This piece fixes a hard-wired wall lamp to the electrical box; the lamp's cover slides over it and hides it. 4,000 a year, dry rooms.

Datum: centre of the box, on the wall.
- Box screws 8-32 or 6-32, in pairs at 70, 83 or 89 mm centres. Also allow for four wall anchors with 5 mm screws.
- The cover is 117.6 mm wide and 149.6 mm high inside, and 18.8 mm deep. Four M4 screws enter through its two upright sides, 50.75 mm above and below centre and 10 mm from the wall.
- Supply wires pass the centre through a rubber grommet for a 25 mm hole in 2 mm sheet; the grommet is 6 mm thick and must not touch the wall.
- It carries a terminal strip (two M2.5 screws 8 mm apart) and an M4 × 5 earth screw, whose end must also clear the wall.
- Load: 2.1 kg of lamp plus 10 N, with a tipping moment of 7.5 N m.

Everything here is sheet work: a flat back on the wall and two flanges for the side screws. I use 1.9 mm galvanised steel, punched, embossed and folded. That gauge gives an M4 thread 2.7 pitches, so the holes are tapped directly and need no nuts. Zinc protects a hidden part without paint and leaves the earth contact bare.

The plate is 117 mm wide, which leaves 0.6 mm in the cover for scatter in the bends. The flanges stand 17 mm, so they stay inside the cover.

Four radial slots, 4.5 mm wide, run from 70 to 89 mm centres and take all three screw pairs, upright or level. Four 5.5 mm holes on an 80 × 105 mm grid serve the anchors.

Round the 25 mm supply hole the sheet is embossed 3 mm forward, 50 mm across. The grommet then stands about 1 mm clear of the wall, and the earth screw, placed on the same boss, has room behind it.

CAD program (FreeCAD, mm):

```python
"""Mounting plate."""

import FreeCAD as App
import Part
from FreeCAD import Vector

PLATE_T = 1.9
PAN_W = 120
PAN_T = 1.21
SIDE_PITCH, SIDE_OUT = 101.5, 10  # side screws: apart, and from the wall
MOUNT_PLAY = 0.6
MOUNT_W, MOUNT_H, MOUNT_FLANGE = PAN_W - 2 * PAN_T - MOUNT_PLAY, 130, 17
BOX_NEAR, BOX_FAR, BOX_SLOT = 70, 89, 4.5  # wall box screws 8-32 or 6-32 at 70, 83 or 89 centres
SUPPLY_HOLE, ANCHOR_HOLE, ANCHOR_GRID = 25, 5.5, (80, 105)
BOSS_D, BOSS_H, BOSS_SCREW = 50, 3, (-20.5, 0)  # an emboss keeps grommet and earth screw off the wall
STRIP_AT = (32, 30)
STRIP_PITCH = 8
STRIP_HOLES = [(STRIP_AT[0] + side * STRIP_PITCH / 2, STRIP_AT[1]) for side in (-1, 1)]


def rounded_box(width, length, depth, radius):
    """A box centred on Z, its two long bottom edges rounded."""
    box = Part.makeBox(width, length, depth, Vector(-width / 2, -length / 2, 0))
    edges = [e for e in box.Edges if e.CenterOfMass.z < 0.01 and abs(e.CenterOfMass.x) > 0.01]
    return box.makeFillet(radius, edges)


def channel(width, depth, length, t):
    """A sheet with two flanges, bent to an inside radius of one thickness."""
    outside = rounded_box(width, length, depth, 2 * t)
    inside = rounded_box(width - 2 * t, length + 2, depth, t).translated(Vector(0, 0, t))
    return outside.cut(inside)


def hole(diameter, x, y):
    return Part.makeCylinder(diameter / 2, MOUNT_FLANGE, Vector(x, y, 0))


def slot(length, width, depth):
    """A slot along X, centred on the origin."""
    x, r = (length - width) / 2, width / 2
    outline = [
        Part.LineSegment(Vector(-x, -r, 0), Vector(x, -r, 0)),
        Part.Arc(Vector(x, -r, 0), Vector(x + r, 0, 0), Vector(x, r, 0)),
        Part.LineSegment(Vector(x, r, 0), Vector(-x, r, 0)),
        Part.Arc(Vector(-x, r, 0), Vector(-x - r, 0, 0), Vector(-x, -r, 0)),
    ]
    return Part.Face(Part.Wire([g.toShape() for g in outline])).extrude(Vector(0, 0, depth))


boss = Part.makeCone(BOSS_D / 2 + BOSS_H, BOSS_D / 2, BOSS_H)
side_screws = [
    Part.makeCylinder(4 / 2, 2 * MOUNT_W, Vector(-MOUNT_W, side * SIDE_PITCH / 2, SIDE_OUT), Vector(1, 0, 0))  # M4
    for side in (-1, 1)
]

box_slot = slot((BOX_FAR - BOX_NEAR) / 2 + BOX_SLOT, BOX_SLOT, PLATE_T)
box_slot.translate(Vector((BOX_NEAR + BOX_FAR) / 4, 0, 0))

holes = [hole(SUPPLY_HOLE, 0, 0)]
holes += [box_slot.rotated(Vector(0, 0, 0), Vector(0, 0, 1), angle) for angle in (0, 90, 180, 270)]
holes += [
    hole(ANCHOR_HOLE, i * ANCHOR_GRID[0] / 2, j * ANCHOR_GRID[1] / 2)
    for i in (-1, 1)
    for j in (-1, 1)
]
holes.append(hole(4, *BOSS_SCREW))  # M4
holes += [hole(2.5, x, y) for x, y in STRIP_HOLES]  # M2.5

plate = channel(MOUNT_W, MOUNT_FLANGE, MOUNT_H, PLATE_T)
plate = plate.fuse(boss.translated(Vector(0, 0, PLATE_T))).cut(boss)
plate = plate.cut(holes + side_screws).removeSplitter()

result = plate
Part.show(result)
```
